Hold a gearmotor down on the 1.6 mm deck of a small robot car and keep its axle square; 10,000 a year, used indoors. Taking the deck's top and the line through two 2.2 mm holes 18 mm apart as datum, the motor lies crosswise to that line, midway between the holes, with its axle 5 mm up, its body 12 mm wide and 10 mm high from 11 mm inboard to 13 mm outboard, the last 9 mm being an open gearbox between 0.8 mm end plates, while the deck ends 4 mm outboard and has two 1.6 mm holes 14.8 mm apart, 7.5 mm inboard. The wheel pushes up with 26 N at 16.5 mm outboard, a knock can push 50 N along the axle either way, and the turning wheel leaves a 24 mm circle free about the axle from 7 mm outboard. A cell bay stands 12.2 mm to one side of the axle, as far as 3 mm outboard.

The wheel's load tips the motor up at its outer end. About the roof's grip at 3.5 mm outboard, 26 N x 13 / 14.5 mm puts 23 N on the deck at the back, so the roof holds about 49 N.

That calls for a stiff part: glass-filled PA6, injection moulded as a channel with 2 mm walls. Two pads under the roof stand 9.8 mm above the feet. The can is 10 mm high, so screws into the ears draw the feet down the last 0.2 mm and roof and deck, which both bend a little, grip it as a spring. More squeeze would bow the deck further.

Four ribs stand between the gearbox's end plates with 0.1 mm of play. Two of them take the 50 N in each direction. Four crush ribs overlap the can by 0.1 mm, centre it and hold it during assembly.

Two 1.5 mm pegs enter the deck's 1.6 mm holes and aim the axle. The ears are 6.6 mm high, with 1.7 mm pilots for 2 mm tapping screws.

The model, in build123d:

```python
"""Motor saddle; x outboard from the line through its screws, z up from its feet, which stand 0.2 mm above the deck until the screws draw them down."""

from math import radians, tan
from build123d import *

UP = (Align.CENTER, Align.CENTER, Align.MIN)
DOWN = (Align.CENTER, Align.CENTER, Align.MAX)
SIDES = (-1, 1)  # either side of the motor's axle
DRAFT = 0.6  # degrees, on walls, ears and thrust ribs; crush ribs, pads, pegs and pilots have none
WHEEL_W = 19
TRACK = 87
SIDEWALL = 3
HUB_W = WHEEL_W - 2 * SIDEWALL
MOTOR_W = 12
MOTOR_H = 10
GEARBOX_L = 9
SHAFT_L = 10
MOTOR_X = TRACK / 2 + HUB_W / 2 - SHAFT_L
PLATE_T = 0.8
SADDLE_X, SADDLE_SPAN = 27, 18
SADDLE_BACK, SADDLE_WALL, SADDLE_PLAY, SADDLE_MOUTH = 9, 2, 0.2, 0.4
SADDLE_GAP = 0.2  # takes up the scatter of saddle and can; more would bow the deck further
PAD_SPAN, PAD_W, PAD_H = 5.4, 1.2, 0.4  # on the can's flat
GRIP_XS, GRIP_D, GRIP_CRUSH = (-7.5, 2.5), 1.2, 0.1  # ribs that centre the can
THRUST_RIB, RIB_PLAY, RIB_FOOT, RIB_LEAD = 1.2, 0.1, 3, 1.2
SADDLE_PEG_AT = (-7.5, 7.4)
EAR_W, EAR_SPAN, EAR_R, EAR_H, EAR_PILOT = 6, 23.6, 2.5, 6.6, 1.7
PEG_D = 1.5
PEG_L = 1.4


def lean(height):
    """How far a drafted wall leans over this height."""
    return height * tan(radians(DRAFT))


def rod(diameter, z0, z1, points=((0, 0),), mode=Mode.ADD):
    """Adds upright cylinders to the part in hand."""
    with Locations(*[(x, y, z0) for x, y in points]):
        Cylinder(diameter / 2, z1 - z0, align=UP, mode=mode)


def block(width, depth, z0, z1, points=((0, 0),), angle=0, mode=Mode.ADD):
    """Adds upright boxes to the part in hand."""
    with Locations(*[Pos(x, y, z0) * Rot(Z=angle) for x, y in points]):
        Box(width, depth, z1 - z0, align=UP, mode=mode)


SADDLE_FRONT = MOTOR_X - SADDLE_X
SADDLE_INSIDE, SADDLE_ROOF = MOTOR_W + SADDLE_PLAY + 2 * lean(MOTOR_H), MOTOR_H - SADDLE_GAP + PAD_H
SADDLE_EARS = [(0, s * SADDLE_SPAN / 2) for s in SIDES]


def saddle_block():
    """The saddle's outer shape."""
    with BuildPart() as body:
        with BuildSketch():
            with Locations(((SADDLE_FRONT - SADDLE_BACK) / 2, 0)):
                Rectangle(SADDLE_FRONT + SADDLE_BACK, SADDLE_INSIDE + 2 * SADDLE_WALL)
        extrude(amount=SADDLE_ROOF + SADDLE_WALL, taper=DRAFT)
        fillet(body.edges().group_by(Axis.Z)[-1].filter_by(Axis.X), SADDLE_WALL + 0.3)
        with BuildSketch():
            RectangleRounded(EAR_W, EAR_SPAN, EAR_R)
        extrude(amount=EAR_H, taper=DRAFT)
    return body.part


inset = PLATE_T + RIB_PLAY + THRUST_RIB / 2
ribs = [(x, s * MOTOR_W / 2) for x in (SADDLE_FRONT - GEARBOX_L + inset, SADDLE_FRONT - inset) for s in SIDES]
grips = [(x, s * ((MOTOR_W + GRIP_D) / 2 - GRIP_CRUSH)) for x in GRIP_XS for s in SIDES]
pad_from, pad_to = 0.5 - SADDLE_BACK, SADDLE_FRONT - GEARBOX_L - 0.5
with BuildPart() as rib:
    with BuildSketch(Plane.XY.offset(SADDLE_ROOF)):
        Rectangle(THRUST_RIB, THRUST_RIB)
    extrude(amount=RIB_FOOT - SADDLE_ROOF, taper=DRAFT)
    extrude(rib.faces().sort_by(Axis.Z)[0], RIB_LEAD, taper=15)  # lead-in
with BuildPart() as saddle:
    add(saddle_block())
    with BuildSketch():
        Rectangle(4 * SADDLE_FRONT, SADDLE_INSIDE)
    extrude(amount=SADDLE_ROOF, taper=DRAFT, mode=Mode.SUBTRACT)
    fillet([e for e in saddle.edges().filter_by(Axis.X) if abs(e.center().Z - SADDLE_ROOF) < 0.01], 0.5)
    chamfer(saddle.edges().group_by(Axis.Z)[0].filter_by(Axis.X).filter_by(lambda e: abs(e.center().Y) < SADDLE_INSIDE / 2 + 0.01), SADDLE_MOUTH)
    with Locations(*ribs):  # between the gearbox's outer plates they take the wheel's thrust
        add(rib.part)
    rod(GRIP_D, RIB_FOOT, SADDLE_ROOF, grips)
    with Locations(*[(x, y, RIB_FOOT) for x, y in grips]):  # their lead-in
        Cone(GRIP_D / 6, GRIP_D / 2, RIB_LEAD, align=DOWN)
    block(pad_to - pad_from, PAD_W, SADDLE_ROOF - PAD_H, SADDLE_ROOF, [((pad_from + pad_to) / 2, s * PAD_SPAN / 2) for s in SIDES])  # pads press the can on the deck
    rod(PEG_D, -SADDLE_GAP - PEG_L, 0, [(SADDLE_PEG_AT[0], s * SADDLE_PEG_AT[1]) for s in SIDES])  # pegs aim the axle
    chamfer(saddle.edges().group_by(Axis.Z)[0], 0.3)
    rod(EAR_PILOT, 0, EAR_H, SADDLE_EARS, Mode.SUBTRACT)
    with Locations(*SADDLE_EARS):
        Cone(EAR_PILOT / 2 + 0.3, EAR_PILOT / 2, 0.3, align=UP, mode=Mode.SUBTRACT)

result = saddle.part
```
